- Holds the motor that rolls a painting robot's forearm, and lets its belt be tensioned.
- Datum: x along the shaft, 0 at the motor's mounting face; y up from the elbow housing's flat face; z sideways from the shaft.
- Motor: 60 mm square, 1.6 kg, behind x 0. Pilot 50 mm, four M5 holes on a 70 mm circle. Shaft at y 42.8.
- Housing threads: M5 at x −33 and −13, z ±41.
- Belt: runs down into the housing, centred on x 24.5, and pulls the shaft with 200 N. It needs about 4 mm of adjustment along y.
- Room: a cover at y 77.5; the belt's opening in the housing starts at x 8.
- Dry, indoors.
- One per robot, 200 a year.

An angle of 3 mm S235 does this with one laser cut and one bend; a milled block would cost more and hold no better. It is zinc-plated.

The foot lies behind the upright leg, under the motor, which keeps the belt's opening free. The bracket is 96 mm wide, so the foot's screws stand clear on both sides of the 60 mm motor and can be tightened with it in place.

The belt pulls 23 mm ahead of the leg's mid-plane and bends it with 200 × 23 = 4.6 N m. At the pilot opening 45.6 mm of width remain, so the stress is 4600 / (45.6 × 3² / 6) = 67 MPa, well under the steel's 235.

The pilot opening and the four screw holes are slots with 4 mm of travel along y. The motor slides away from the housing to tension the belt. The leg ends at y 75.5, 2 mm under the cover.

The model, in OpenSCAD:

```openscad
// J4 motor bracket. The axes run as in the brief, whose zero point lies here at x 90, y 74, z 140.

$fn = 96;
eps = 0.01;

ELBOW_RISE = 140;
CLEAR = 5.5; // M5

SERVO_PILOT = 50;
SERVO_CIRCLE = 70;
ELBOW_FAR = 74;
J4_BELT_CENTRES = 116.8; // a belt of 375
J4_MOTOR_X = 90;
BRACKET_T = 3;
BRACKET_X = 48;
BRACKET_HALF = 48;
BRACKET_Y = 149.5;
BRACKET_SCREWS = [for (u = [57, 77], v = [-41, 41]) [u, ELBOW_RISE + v]];
SLOT = 4;
BRACKET_BEND = 3;

t = BRACKET_T;
x = J4_MOTOR_X;
y = ELBOW_FAR;

function polar(r, angle, at = [0, 0]) = at + r * [cos(angle), sin(angle)];

function arc(r, start, end, at, steps = $fn / 4) =
    [for (k = [0 : steps]) polar(r, start + (end - start) * k / steps, at)];

module slot(width, along_u = SLOT) {
    hull()
        for (side = [-1, 1])
            translate([side * along_u / 2, 0])
                circle(d = width);
}

module bracket_profile() {
    bend = [x - BRACKET_BEND, y + t + BRACKET_BEND];
    polygon(concat(
        [[BRACKET_X, y]],
        arc(BRACKET_BEND + t, -90, 0, bend),
        [[x + t, BRACKET_Y], [x, BRACKET_Y]],
        arc(BRACKET_BEND, 0, -90, bend),
        [[BRACKET_X, y + t]]
    ));
}

// In the upright leg, as (y, z).
module bracket_slots() {
    translate([J4_BELT_CENTRES, ELBOW_RISE]) {
        slot(SERVO_PILOT + 0.4);
        for (angle = [45 : 90 : 315])
            translate(polar(SERVO_CIRCLE / 2, angle))
                slot(CLEAR);
    }
}

difference() {
    translate([0, 0, ELBOW_RISE - BRACKET_HALF])
        linear_extrude(2 * BRACKET_HALF)
            bracket_profile();

    for (p = BRACKET_SCREWS)
        translate([p[0], y - eps, p[1]])
            rotate([-90, 0, 0])
                cylinder(d = CLEAR, h = t + 2 * eps);

    translate([x - eps, 0, 0])
        rotate([90, 0, 90])
            linear_extrude(t + 2 * eps)
                bracket_slots();
}
```
